At the tail of a robot vacuum, a small cap completes the body's top edge and guides the button that frees the dust bin. It travels with the bin. Datum: the floor under the robot's centre, y rearward, z up, mm.

It stands on a flat lid at z 65; 2.2 screws come up through that at (±13, 153). The shell leaves an opening 34.6 wide at y 138.5, growing to about 53 at the wall. The surface must continue the shell's: flat at z 79 from radius 141 to 158, then a chamfer to radius 164.5 at z 72.

The button is 13.6 across, at y 149, and moves 2.5 down. A spring lifts it with 2 N. Its collar, 16.6 across, must be stopped at z 73. From it an arm 11 wide, z 68.4 to 70.6, reaches forward to a catch and must never turn aside. Thumbs will press it for years; 50,000 a year.

As a visible piece that has to match the shell, it is moulded in black ABS, with the outside cut from the same rim and chamfer. Its top is 2 mm thick and its sides 1.8 mm.

The button runs in a hole of about 13.9 mm, 6 mm long. Below it the bore widens to 17 mm, and the step at 73 mm stops the collar against the spring.

A round button would be free to turn, and its arm would then miss the catch. So I cut a way for the arm through the front, 11.5 mm wide at the top, which leaves about 0.4 mm on each side at the arm's height. Its walls lean by 3 degrees, because the mould's halves shut on each other there.

Two bosses of 5 mm take the screws from below, so none shows. All inner shapes open downward, and one core forms them without slides.

The model, in CadQuery:

```python
"""Release housing."""

import math
import cadquery as cq

WALL = 2
DRAFT, PIN_DRAFT, SHUT_OFF = 0.6, 0.75, 3  # the last: edges beside which the mould's halves shut on each other
COVE = 1
RIB_COVE = 0.6
SMALL_PILOT = 1.8
SMALL_BOSS = 5
BODY_R, HEIGHT = 165, 79
SHOULDER_R, SHOULDER_Z = 164.5, 72  # where the wall meets the chamfer
RIM_R, RIM_INNER_R, GROOVE_R = 158, 141, 138.5
SKIRT_Z = 19
DECK_Z = 71.5
DECK_TOP = DECK_Z + 2.5
BIN_TOP = 65
BUTTON_Y = 149
BUTTON_D = 13.6
RELEASE_SCREWS = ((13, 153), (-13, 153))
RELEASE = [(17, 138.8), (18.5, 150, 12), (26, 158.5), (27, 170)]
LATCH_HALF = 5.5


def shape(*corners):
    """A polygon; a third number rounds that corner."""
    wire = cq.Wire.makePolygon([cq.Vector(c[0], c[1], 0) for c in corners], close=True)
    for x, y, radius in (c for c in corners if len(c) > 2):
        place = cq.Vector(x, y, 0)
        corner = min(wire.Vertices(), key=lambda v: (v.Center() - place).Length)
        wire = wire.fillet2D(radius, [corner])
    return wire


def both_sides(half):
    """Corners on one side, then their mirror images."""
    return [*half, *[(-c[0], *c[1:]) for c in reversed(half)]]


def drafted(wire, z0, z1):
    """A solid that has the outline at z0 and narrows toward z1."""
    outline = wire.moved(cq.Location((0, 0, z0)))
    return cq.Workplane("XY").add(outline).toPending().extrude(z1 - z0, taper=DRAFT)


def discs(places, d, z0, z1, draft=DRAFT):
    """Round pins that have the diameter d at z0 and narrow toward z1 (or spread, with a negative draft)."""
    end_r = d / 2 - (z1 - z0) * math.tan(math.radians(draft))
    pin = cq.Solid.makeCone(d / 2, end_r, z1 - z0, cq.Vector(0, 0, z0), cq.Vector(0, 0, 1))
    return cq.Workplane("XY").pushPoints(places).eachpoint(pin)


def spun(*corners):
    """The solid that a profile of (radius, z) sweeps about z."""
    section = shape(*corners).moved(cq.Plane.named("XZ").location)
    return cq.Workplane("XZ").add(section).toPending().revolve(360, (0, 0, 0), (0, 1, 0))


def rim_profile(inset, foot, floor):
    """The wall, chamfer and rim down to the deck, inset from the skin; closed to the axis at floor."""
    return [(0, foot), (BODY_R - inset, foot), (BODY_R - inset, SKIRT_Z + 0.5), (SHOULDER_R - inset, SHOULDER_Z - 0.4 * inset), (RIM_R - 0.4 * inset, HEIGHT - inset),
            (RIM_INNER_R + 0.6 * inset, HEIGHT - inset), (GROOVE_R + 0.6 * inset, floor), (0, floor)]


def skin():
    corners = rim_profile(0, SKIRT_Z, DECK_TOP)
    return spun(corners[0], corners[1], (*corners[3], 1.5), (*corners[4], 1.5), (*corners[5], 0.8), corners[6], corners[7])


def skin_room(inset, floor):
    return spun(*rim_profile(inset, SKIRT_Z - 1, floor))


BUTTON_FLANGE_Z = 73
BUTTON_ROOM = BUTTON_D + 3.6


def arm_way():
    """The button's arm is keyed here, so that the button cannot turn its hook away from the slot in the deck."""
    top = LATCH_HALF + 0.25
    foot_z = BIN_TOP - 1
    foot = top + (BUTTON_FLANGE_Z - foot_z) * math.tan(math.radians(SHUT_OFF))
    return (
        cq.Workplane("XZ", origin=(0, 135, 0))
        .polyline([(-foot, foot_z), (foot, foot_z), (top, BUTTON_FLANGE_Z), (-top, BUTTON_FLANGE_Z)])
        .close()
        .extrude(-(BUTTON_Y - 135))
    )


def along_side(edge):
    """The edges in which the room's side walls meet its roof and outer wall."""
    middle, box = edge.Center(), edge.BoundingBox()
    upright = box.zmin < BIN_TOP and box.zmax > SHOULDER_Z
    return middle.z > BIN_TOP and middle.y > RIM_INNER_R + 2 and abs(middle.x) > 1 and not upright


release_plan = shape(*both_sides(RELEASE))

room = (
    skin_room(WALL, DECK_Z)
    .intersect(drafted(release_plan.offset2D(-1.8)[0], BIN_TOP - 1, HEIGHT))
    .edges()
    .filter(along_side)
    .fillet(COVE)
)
room = (
    room.cut(discs(RELEASE_SCREWS, SMALL_BOSS, BIN_TOP - 1, HEIGHT, -DRAFT))
    .edges("%CIRCLE")
    .filter(lambda e: SMALL_BOSS / 2 < e.radius() < SMALL_BOSS / 2 + 0.3 and e.Center().z > BIN_TOP)
    .fillet(RIB_COVE)
)
room = room.cut(discs([(0, BUTTON_Y)], BUTTON_D + 3.4, BUTTON_FLANGE_Z, HEIGHT, -DRAFT))

housing = (
    skin()
    .intersect(drafted(release_plan, BIN_TOP, HEIGHT + 1))
    .cut(room)
    .cut(arm_way())
    .cut(discs([(0, BUTTON_Y)], BUTTON_ROOM, BIN_TOP - 1, BUTTON_FLANGE_Z))
    .cut(discs([(0, BUTTON_Y)], BUTTON_D + 0.55, BIN_TOP, HEIGHT + 1))
    .cut(discs(RELEASE_SCREWS, SMALL_PILOT + 0.1, BIN_TOP, HEIGHT - WALL, PIN_DRAFT))
)

result = housing
```
